After a pool cleaner's top housing has been lowered over its pipes, a slot, about 43 mm wide and a little wider at the top, stays open, and this part closes it; it goes on from behind, over a float arm that runs fore and aft at z = 218 and is 14.8 mm thick where it leaves the slot. Taking x forward and z up from the floor, the slot's edge sweeps from z = 231 at x = −44 down to a bridge at z = 167.5, and below that lies a flat rear plate whose outer face is at x = −122. That plate carries a 4.2 mm screw at z = 163.5, and at z = 146 a water nozzle, 9 mm thick, that tilts 12° about a point 6.7 mm inside the face, between two 8 mm screw heads at y = ±15; a hose fitting reaches up to z = 128.5. It sees sun and pool water but no working load, and 40,000 are needed a year.

Since the cover slides on from behind over the arm, every hole and edge can run fore and aft. The mould opens the same way, so the part needs no slides. For this the foot's top edge lies at z = 169.6, level with the strip's rear edge: only 0.2 mm higher, it would stand about 0.1 mm above the strip just in front of it, and would catch in the mould. ASA is chosen for the sun.

A 2 mm strip, 43 mm wide at the rear and slightly narrower in front, follows the sweep and leaves 0.4 to 0.9 mm on each side along most of the slot. The hole for the arm is 16 mm, so the arm passes with about half a millimetre all round.

The strip turns down into a flat foot, 51 mm wide, that lies on the rear plate and ends at z = 131, above the hose fitting. One screw at z = 163.5 holds it. The nozzle's hole is 15 mm: tilted by 12°, the nozzle reaches about 6.4 mm from its centre line at the foot's outer face, which leaves 1 mm. Two 9 mm holes clear the screw heads, so the foot lies flat.

CAD program (build123d, mm):

```python
"""Rear cover. It shuts the slot through which pipe and float arm pass when the top housing is lowered."""

import math
from build123d import *

DRAFT = math.tan(math.radians(1))
LEAST = math.tan(math.radians(0.6))  # draft of ribs, bores and tall walls
HEAD_D = 8
CLEAR_D = 4.6
PLATE_X = -122
PLATE_TOP = 167.5
TOWER_HALF = 27
COVER_T, COVER_FOOT, COVER_HALF = 2, 131, 21.5
COVER_SWEEP = [(-44, 231), (-47.5, 205), (-60.5, 184.5), (-85, 172.8), (-105, 170.3), (PLATE_X - COVER_T, PLATE_TOP + COVER_T + 0.1)]
THRUST_Z = 146
THRUST_SCREW_Y = 15
TOP_SCREW_Z = 163.5
BALL_D = 15
ARM_Z = 218
ARM_D = 14
FLOAT_X = -106
FLOAT_FRONT = 58


def box_corners(x0, x1, y0, y1):
    return [(x0, y0), (x1, y0), (x1, y1), (x0, y1)]


def shifted(points, inset, closed=True):
    """The points of an anticlockwise outline moved inward: by one distance, or by one for each edge."""
    count, moved = len(points), []
    insets = inset if isinstance(inset, list) else [inset] * count
    for k, (x, y) in enumerate(points):
        edges = [(k - 1) % count, k] if closed else [max(k - 1, 0), min(k, count - 2)]
        (ax, ay), (bx, by) = [((points[e][1] - points[(e + 1) % count][1]) / (run := math.dist(points[e], points[(e + 1) % count])),
                               (points[(e + 1) % count][0] - points[e][0]) / run) for e in edges]
        a, b = (insets[e] for e in edges)
        if a == b:
            mitre = a / (1 + ax * bx + ay * by)
            moved.append((x + (ax + bx) * mitre, y + (ay + by) * mitre))
        else:
            cross = ax * by - ay * bx
            moved.append((x + (a * by - b * ay) / cross, y + (b * ax - a * bx) / cross))
    return moved


def outline(points, height=0, inset=0, radius=0, plane=Plane.XY):
    """A polygon with rounded corners, at a height over a plane."""
    face = Face(Wire.make_polygon([(x, y, height) for x, y in shifted(points, inset)]))
    return plane * (face.fillet_2d(radius, face.vertices()) if radius else face)


def profile(points, plane=Plane.XZ):
    """A closed sketch of lines; a point with a third entry is the middle of an arc."""
    ring, edges, k = [*points, points[0]], [], 0
    while k < len(points):
        if len(ring[k + 1]) == 3:
            edges.append(Edge.make_three_point_arc(ring[k], ring[k + 1][:2], ring[k + 2]))
            k += 2
        else:
            edges.append(Edge.make_line(ring[k], ring[k + 1]))
            k += 1
    return plane * Face(Wire(edges))


def turned(points, at=(0, 0, 0), way=(0, 0, 1), angle=360):
    """A profile of (radius, length) revolved about a line."""
    return Plane(at, z_dir=way) * Solid.revolve(profile(points), angle, Axis.Z)


def rod(start, end, diameter, slope=0):
    """A pin between two points that narrows by its draft."""
    run = Vector(end) - Vector(start)
    return turned([(0, 0), (diameter / 2, 0), (diameter / 2 - run.length * slope, run.length), (0, run.length)], start, run)


def cover_plan():
    """The rear cover's strip, seen from above: it narrows forward by its draft."""
    rear, front = PLATE_X - COVER_T, COVER_SWEEP[0][0] + 4
    half = COVER_HALF - (front - rear) * LEAST
    return Solid.extrude(outline([(rear, -COVER_HALF), (front, -half), (front, half), (rear, COVER_HALF)], PLATE_TOP), (0, 0, 100))


def cover_holes():
    """For the screw, the thrust nozzle, the heads of that one's two screws, and the float arm."""
    holes = [(0, TOP_SCREW_Z, CLEAR_D), (0, THRUST_Z, BALL_D), *((side * THRUST_SCREW_Y, THRUST_Z, HEAD_D + 1) for side in (1, -1))]
    return [*(rod((PLATE_X - COVER_T, y, z), (PLATE_X, y, z), d) for y, z, d in holes),
            rod((FLOAT_X + FLOAT_FRONT - 4, 0, ARM_Z), (COVER_SWEEP[0][0] + 3, 0, ARM_Z), ARM_D + 2, DRAFT)]


rear, top = COVER_SWEEP[-1]
inner = [*shifted(COVER_SWEEP[::-1], -COVER_T, closed=False)[:0:-1], (rear, top - COVER_T)]
with BuildPart() as cover:
    with BuildSketch(Plane.XZ):
        with BuildLine():
            Spline(COVER_SWEEP)
            Line(COVER_SWEEP[-1], inner[-1])
            Spline(inner[::-1])
            Line(inner[0], COVER_SWEEP[0])
        make_face()
    extrude(amount=TOWER_HALF, both=True)
    add(cover_plan(), mode=Mode.INTERSECT)
    # the foot ends level with the strip's rear edge, so that no lip catches in the mould
    extrude(outline(box_corners(1.5 - TOWER_HALF, TOWER_HALF - 1.5, COVER_FOOT, top), rear, radius=2, plane=Plane.YZ), amount=COVER_T,
            dir=(1, 0, 0))
    add(cover_holes(), mode=Mode.SUBTRACT)

result = cover.part
```
